This panel closes the front of an operator's console round its door. Measured from the middle of the console's front edge at deck level, it fits between side walls at x = ±378 mm, from the floor sheet's underside at z = 95 up to a hood lip at z = 779. The floor's upturned rim stands behind it to z = 115. The door covers x = -372 to 364 and z = 100 to 795, and its seal is 12 wide, 5 in from the door's edge; along the top it bears on the lip. Hinge tabs 6 wide sit at x = 372, and the lock's cam reaches back to x = -370 at z = 435. An equipment panel 570 wide and 560 high, centred at z = 440, must pass straight in. Twenty are needed a year, for dusty halls.

One flat frame does this, laser-cut from 2 mm DC01 and powder coated once the case is welded. Four separate strips would need corner welds right where the seal runs.

The outline is 756 x 684 mm and the opening 696 x 635, with 8 mm corners. At the sides and bottom the opening lies 20 mm inside the door's edge. The seal ends 17 mm in, so it lands on metal with 3 mm to spare. On the hinge side this leaves a strip 34 mm wide for the tabs. On the lock side the strip is 26 mm, and the cam gets 18 mm of hold behind it. The bottom strip is 25 mm high and hides the floor's 20 mm rim. The equipment panel passes with at least 35 mm all round. No bends are needed, as side walls, floor and hood stiffen the edges.

CAD program (CadQuery, mm):

```python
"""Console front."""

import cadquery as cq

SHEET = 2
CONSOLE = (380, 511, 95, 1009)
DESK_Z = 805
CONSOLE_DOOR = ((-372, 364), (100, 795))

DOOR_LAP = 20


def door_opening(door):
    (x0, x1), (z0, z1) = door
    return (
        cq.Workplane("XY", origin=(x0 + DOOR_LAP, 0, z0 + DOOR_LAP))
        .box(x1 - x0 - 2 * DOOR_LAP, SHEET, z1 - z0 - 3 * DOOR_LAP, centered=False)
        .edges("|Y")
        .fillet(8)
    )


LIP = 26

front = (
    cq.Workplane("XY", origin=(0, 0, CONSOLE[2]))
    .box(2 * (CONSOLE[0] - SHEET), SHEET, DESK_Z - LIP - CONSOLE[2], centered=(True, False, False))
    .cut(door_opening(CONSOLE_DOOR))
)

result = front
```
